The neck under a stereo microscope's optical head joins the head to its stand and takes front attachments; 2,500 are needed a year, for use at 10 to 40 C. Measured up its axis from the lower end, it offers a 53 mm ring-light seat up to 7 mm and takes M50 x 0.75 front optics from below, drops from above into the stand's 76 mm collar and rests on the stand's top at 86 mm, and carries the lens frame at 90 mm on two M3 screws, 44 mm left and right. At 76 mm, 14 degrees behind its right side, an M6 set screw tightened to 2 N m presses with about 2 / (0.2 x 0.006) = 1,700 N, while the lens frame and moving lenses inside need 56 mm clear at 9.5 mm, 60 mm at 14 mm and 66 mm from 40 mm up. Toward the back they need more: 70 mm across from 61 mm up, where the rack that moves the lenses comes down, and 71 mm at the top for the lenses' screws. At the top the frame's front corners reach 71.6 mm across, and its side by the set screw 68 mm.

The neck has to fit a 76 mm collar outside and leave room for moving lenses inside, so its wall is only about 2 mm thick. I die-cast it in A380 aluminium and turn just the seats and the thread. Outside and bore both widen upward, which gives the die and its core their draft, and everything below the flange still passes the collar.

The seats are turned to 52.95 and 75.95 mm, 0.05 mm under their mates. A flange 4 mm thick and 94 mm across rests on the stand's top, and the two M3 threads go right through it.

Under the set screw the plain wall would be 2.1 mm, and 1,700 N on one spot could dent it. A pad on the inside makes it 3.7 mm there, without touching the round seat. Its flat face stands 34.1 mm from the axis at 61 mm and 34.5 mm at the top, which clears the frame's side by 0.5 mm, and it lies well away from the rack and the lenses' screws at the back. The M50 thread ends in a 50.2 mm relief, so the threading tool can run out.

CAD program (CadQuery, mm):

```python
"""Nose."""

import cadquery as cq

SIDES = (1, -1)  # right, left

STAGE = 35
SEAM = 213
HEAD_D = 76
NOSE_Z = STAGE + 92
SEAT_D = 53
FLANGE_T = 4
CLAMP_AT = 14
TOP = SEAM + FLANGE_T - NOSE_Z

OUTER = [(SEAT_D - 0.65, 0), (SEAT_D - 0.05, 0.3), (SEAT_D - 0.05, 7), (61.8, 7), (62, 11), (72, 25), (75, 60),
         (HEAD_D - 0.05, 61), (HEAD_D - 0.05, 86), (93.8, 86), (94, 90)]
INNER = [(50.6, 0), (50, 0.3), (50, 4.5), (50.2, 4.5), (50.2, 6), (47, 6), (47, 9), (58, 9), (67.6, 24.5),
         (70.8, 59), (72.4, 90)]  # M50 x 0.75 for front optics


def turned(profile):
    """A solid of revolution about Z, from a closed profile of (diameter, height)."""
    return cq.Workplane("XZ").polyline([(d / 2, z) for d, z in profile]).close().revolve(360, (0, 0, 0), (0, 1, 0))


def clamp_pad(top):
    """A thicker wall under the clamp screw"""
    pad = (
        cq.Workplane("XY", origin=(0, 0, 20))
        .moveTo((33.5 + 45) / 2, 0)
        .rect(45 - 33.5, 14)
        .extrude(top - 20, taper=0.8)
        .rotate((0, 0, 0), (0, 0, 1), CLAMP_AT)
    )
    return pad.intersect(turned([(0, 9), (60, 9), (70, 25), (75, top), (0, top)]))


blank = turned(OUTER + INNER[::-1]).union(clamp_pad(TOP))

# M3 screw holes through the flange
result = (
    blank.copyWorkplane(cq.Workplane("XY", origin=(0, 0, TOP)))
    .pushPoints([(s * 44, 0) for s in SIDES])
    .hole(3, 5)
)
```
